This plate carries the clutch and drive pivots of a baitcasting reel and lies on a 64 mm end plate, within its rim. From the reel's centre (x, y in mm), it clears rivet heads 5.9 across and 0.5 high at (±9.2, 25.4), (26.4, 5.6) and (-13.5, -23.4), and holds spigots of 8.95 at (2.5, 0), 3.45 at (-15, 0) and (-18.9, 18.2), 2.25 at (2.5, ±17.5) and (12, 7.4), and 2.25 with flush tails at (23, -9), (20.4, 7.4) and (-1.5, ±7.5). Spring wires up to 0.5 thick anchor at (-14.5, 22) and (28.6, -1.5), hooks up to 0.6 thick swing 1.3 mm near (9.3, ±13.4) and may lean, another runs 4.8 mm toward -x from (22.4, -3.5), a slide rubs on the face, the pivot at (-18.9, 18.2) takes 200 N sideways, and 30,000 a year must stand splashes.

The plate is mostly a hole pattern, so I make it a flat blank: 1.2 mm stainless 304, 64 mm across, pierced, countersunk and blanked at three stations, then tumbled and blackened. The 200 N pivot bears on 3.5 × 1.2 mm, which is 48 MPa on average.

Holes of 6.3 mm clear the rivet heads by 0.2 mm all round, and the heads are lower than the sheet, so the plate lies flat. The spigots get holes 0.05 mm larger and are riveted over. Where tails must be flush, the back is countersunk to 3.2 mm at 90 degrees.

The spring anchors are 1.5 mm holes, still larger than the sheet is thick, so the punches last. The swinging hooks get 4 mm holes and the running one a slot 2.6 mm wide with 4.8 mm between its end centres. The hooks can then reach right through the plate and stay engaged if a coil leans. The narrowest web, between a countersink and a rivet-head hole, is 1.5 mm.

The model, in FreeCAD:

```python
"""Mechanism plate."""

from math import cos, radians, sin

import FreeCAD as App
import Part
from FreeCAD import Vector


def polar(r, angle, centre=(0, 0)):
    return centre[0] + r * cos(radians(angle)), centre[1] + r * sin(radians(angle))


PLAY = 0.2
SET_OVER = 0.9
STRIP = 1.2  # end plates, mechanism plate, foot, slide and latch
BODY_D = 64
SPOOL_AT = (2.5, 0)
PILLAR_R = 27
PILLAR_HOLE = 5
FOOT_TIE_AT, FOOT_PILLAR_AT, REAR_TIE_AT = (polar(PILLAR_R, a) for a in (110, 70, 12))
FRONT_TIE_AT = polar(PILLAR_R, 240)
TIES = [FOOT_TIE_AT, REAR_TIE_AT, FRONT_TIE_AT]
DRUM_HOLE = 9
MODULE = 0.5
PINION_TEETH = 14
GEAR_TEETH = 56
DRIVE_AT = polar(MODULE * (PINION_TEETH + GEAR_TEETH) / 2, 180, SPOOL_AT)
SPINDLE_D = 3.5
YOKE_SPAN = 35
YOKE_POSTS = [(SPOOL_AT[0], y) for y in (YOKE_SPAN / 2, -YOKE_SPAN / 2)]
GUIDE_POST_AT = (12, 7.4)
POST_HOLE = 2.3
GUIDE_STUDS = [(23, -9), (20.4, GUIDE_POST_AT[1])]
GUIDE_PIN_X, GUIDE_PIN_D = -1.5, 3.2  # one inside each of the slide's two tongues, so that neither latch can slew it
STROKE = 4.8
TONGUE_Y = 9.2
WIRE_HOLE = 1.5
SLIDE_HOLE_AT = (22.4, -3.5)
LATCH_ANCHOR_AT = (28.6, -1.5)
SPRING_HOLE, SPRING_HOLES, SPRING_SLOT = 4, [(9.3, side * 13.4) for side in (1, -1)], 2.6  # the springs' hooks reach on through the mechanism plate, so they stay hooked when a coil cocks
GUIDE_PINS = [(GUIDE_PIN_X, side * (TONGUE_Y - (GUIDE_PIN_D + PLAY) / 2)) for side in (-1, 1)]
FLUSH_RIVETS = [*GUIDE_STUDS, *GUIDE_PINS]  # the end plate and the brake drum lie behind these
PAWL_ANGLE = 102
PAWL_R = 18.6
PAWL_AT = polar(PAWL_R, PAWL_ANGLE, DRIVE_AT)
PAWL_ANCHOR_AT = (-14.5, 22)


def holes(diameter, points):
    return [Part.makeCylinder(diameter / 2, STRIP + 2, Vector(x, y, -1)) for x, y in points]


def slot(x1, x2, y, width):
    r = width / 2
    edges = [
        Part.LineSegment(Vector(x1, y - r, -1), Vector(x2, y - r, -1)),
        Part.Arc(Vector(x2, y - r, -1), Vector(x2 + r, y, -1), Vector(x2, y + r, -1)),
        Part.LineSegment(Vector(x2, y + r, -1), Vector(x1, y + r, -1)),
        Part.Arc(Vector(x1, y + r, -1), Vector(x1 - r, y, -1), Vector(x1, y - r, -1)),
    ]
    wire = Part.Wire([edge.toShape() for edge in edges])
    return Part.Face(wire).extrude(Vector(0, 0, STRIP + 2))


plate = Part.makeCylinder(BODY_D / 2, STRIP).cut([
    *holes(PILLAR_HOLE + SET_OVER + 2 * PLAY, [*TIES, FOOT_PILLAR_AT]),
    *holes(DRUM_HOLE, [SPOOL_AT]),
    *holes(SPINDLE_D, [DRIVE_AT, PAWL_AT]),
    *holes(POST_HOLE, [*YOKE_POSTS, GUIDE_POST_AT, *FLUSH_RIVETS]),
    *holes(WIRE_HOLE, [PAWL_ANCHOR_AT, LATCH_ANCHOR_AT]),
    *holes(SPRING_HOLE, SPRING_HOLES),
    slot(SLIDE_HOLE_AT[0] - STROKE, SLIDE_HOLE_AT[0], SLIDE_HOLE_AT[1], SPRING_SLOT),
])

# countersunk from below
sink_r = (POST_HOLE + SET_OVER) / 2
result = plate.cut([Part.makeCone(sink_r, 0, sink_r, Vector(x, y, 0)) for x, y in FLUSH_RIVETS])
Part.show(result)
```
